Inside a cleaning robot, each drive wheel throws dust up toward the circuit boards. This part closes the top of the wheel's well.

Measured from the robot's centre, x outward and y forward, in mm:
- The wheel's slot spans x 97.5 to 121.5 and y −34 to 35.5.
- Two pillars with level tops, bored for 2.9 mm screws, stand at (94, 11) and (136.9, −36).
- The raised tyre comes within 1.4 of the pillar tops' level. The roof is 5.6 above that level.
- A spring's loop hangs on the pillar at (136.9, −36) and must not climb off.
- A fixed post, 7.4 across, passes through at (126, 1.5).
- The robot's other side is a mirror image.
- No load beyond the spring loop's occasional push.
- Two per robot, 200,000 yearly.

Nothing here needs a third dimension: the pillars are level and there is hardly any load. A flat plate also solves the handedness, because the left one is the right one turned over. I cut it from 1.5 mm ABS sheet with a steel-rule die, which costs far less than a mould and is quick enough for 200,000.

The plate is 52.9 × 77 mm with 3 mm corners. It covers the whole slot and extends 5 mm past each pillar's centre. Two 3.2 mm holes take the screws. Over the rear pillar the plate closes off the way up, so the spring's loop stays on.

The post gets a 9 mm hole, 0.8 mm clear all round. It needn't seal, and the gap takes up the tolerances between the parts that carry post and pillars. Lying on the pillars, the plate stays 1.4 mm above the tyre and leaves room for the screw heads under the roof.

CAD program (build123d, mm):

```python
"""Well cover."""

from build123d import *

THIN = 1.6  # the wheel arm's cover; this plate's thickness is WELL_COVER_T
POST_D = 7
CLEAR = 3.2
TYRE_R = 33
ARM_X, ARM_W = 120, 20
ARM_SEAM = ARM_W - THIN
PIVOT_Y = 40
PIVOT_Z = 22
AXLE = (-38.5, TYRE_R - PIVOT_Z)
ARM_REST = (ARM_X + 6, PIVOT_Y + AXLE[0])
HORN_T = 3
SPRING_POST_Y = -36
WELL_COVER_T = 1.5
WELL_FRONT = 36
WELL_BOSS = (94, 11)
SPRING_X = ARM_X + ARM_SEAM - HORN_T / 2
WELL_SCREWS = ((SPRING_X, SPRING_POST_Y), WELL_BOSS)


def outline(*corners):
    """A face through corners (x, y), or (x, y, radius) where one is rounded."""
    face = Face(Wire.make_polygon([c[:2] for c in corners]))
    for x, y, radius in (c for c in corners if len(c) > 2):
        face = face.fillet_2d(radius, [face.vertices().sort_by_distance((x, y, 0))[0]])
    return face if face.normal_at().Z > 0 else -face


def oblong(x0, x1, y0, y1, radius=0):
    return outline(*[(x, y, radius)[:3 if radius else 2] for x, y in ((x0, y0), (x1, y0), (x1, y1), (x0, y1))])


def well_cover_plan():
    return oblong(WELL_BOSS[0] - 5, SPRING_X + 5, SPRING_POST_Y - 5, WELL_FRONT, 3)


with BuildPart() as cover:
    with BuildSketch():
        add(well_cover_plan())
        with Locations(*WELL_SCREWS):
            Circle(CLEAR / 2, mode=Mode.SUBTRACT)
        with Locations(ARM_REST):
            Circle(POST_D / 2 + 1, mode=Mode.SUBTRACT)
    extrude(amount=WELL_COVER_T)

result = cover.part
```
